- Joins a robot's gripper to its wrist, and houses the gripper's motor and circuit board.
- Datum: the wrist's flange on the roll axis; z toward the gripper.
- Wrist flange: 80 mm across, 30 mm pilot standing 3 mm out, six M6 threads on a 62 mm circle. Wires come through its middle.
- Gripper: a flat flange 120 mm across closes the front, held by six M5 screws at 54.5 mm radius and 58, 90, 122, 238, 270 and 302 degrees. A motor 52 mm across hangs 52 mm back from it.
- Board: 96 mm across, on three M3 standoffs 6 mm high, at 34 mm radius and 28, 152 and 270 degrees.
- Room: a fixed cover passes 65 mm from the roll axis.
- Load: 31.6 kg held 296 mm ahead of the datum, so 92 Nm; roll torque up to 250 Nm.
- Rain, mud, hosing.
- One a robot, 60 a year.

Everything here is round and shares the roll axis, so the can is turned from 6061 bar and anodised.

The outside is 120 mm, to match the gripper's flange and clear the fixed cover by 5 mm. The bore is 99 mm, 1.5 mm clear of the board all round. The wall between is 10.5 mm thick, which the front's six M5 threads need: they keep at least 2.5 mm of metal on each side.

Inside it is 70 mm deep. The board's top lies 7.6 mm up and the motor takes 52, so 10 mm stays free between them for wires.

The floor is 14 mm. Six M6 screws sit in counterbores 6.5 mm deep, under the board. At 12 kN each they hold 6 x 12 kN x 0.15 x 0.031 m = 335 Nm by friction, more than the 250 Nm of roll, so no dowels are needed. The standoffs screw into the same floor.

Both joints are plain faces, and if they were fitted dry, hosing would get through them to the board. So flange sealant goes on the whole front rim, and on the wrist's flange in a ring 3 mm wide along its edge. The screws' holes end 5.7 mm from that edge, so the ring lies outside them, and the rest of that face stays dry and keeps its friction.

CAD program (OpenSCAD, mm):

```openscad
// Gripper can.

$fn = 96;
eps = 0.01;

PITCH = [[3, 0.5], [5, 0.8]];
CLEAR = 6.6;  // M6
HEAD = 10;    // M6

PILOT_D = 30;
OUTPUT_PCD = 62;
OUTPUT_SCREWS = 6;
BOARD_HOLES = [for (a = [28, 152, 270]) polar(34, a)];
CAN_L = 84;
CAN_D = 120;
CAN_BORE = 99;
FLOOR = 14;
CAN_SCREWS = [for (a = [58, 90, 122], side = [-1, 1]) polar(54.5, side * a)];

function polar(r, angle) = [r * cos(angle), r * sin(angle)];

module can() {
    rotate_extrude($fn = 240)
        polygon([
            [PILOT_D / 2, 0.5],
            [PILOT_D / 2 + 0.5, 0],
            [CAN_D / 2 - 4, 0],
            [CAN_D / 2, 4],
            [CAN_D / 2, CAN_L],
            [CAN_BORE / 2 + 0.5, CAN_L],
            [CAN_BORE / 2, CAN_L - 0.5],
            [CAN_BORE / 2, FLOOR],
            [PILOT_D / 2, FLOOR]
        ]);
}

// Blind threads, drilled three pitches deeper than they are tapped.
module tapped(points, m, mouth, depth) {
    pitch = lookup(m, PITCH);
    core = m - pitch;
    end = mouth - depth - 3 * pitch;
    for (p = points)
        translate(p)
            rotate_extrude()
                polygon([
                    [0, mouth + eps],
                    [0, end - 0.3 * core],
                    [core / 2, end],
                    [core / 2, mouth - depth],
                    [m / 2, mouth - depth],
                    [m / 2, mouth + eps]
                ]);
}

module counterbored(points, mouth, seat) {
    for (p = points)
        translate(p) {
            translate([0, 0, -eps])
                cylinder(d = CLEAR, h = mouth + 2 * eps);
            translate([0, 0, seat])
                cylinder(d = HEAD + 1, h = mouth - seat + eps);
        }
}

function output_screws() =
    [for (i = [0 : OUTPUT_SCREWS - 1]) polar(OUTPUT_PCD / 2, i * 360 / OUTPUT_SCREWS)];

// z forward from the roll flange
// Fitted with flange sealant: on the whole front rim, and at the back only in a ring outside the screws
difference() {
    can();
    counterbored(output_screws(), FLOOR, 7.5);
    tapped(BOARD_HOLES, 3, FLOOR, 7);
    tapped(CAN_SCREWS, 5, CAN_L, 12);
}
```
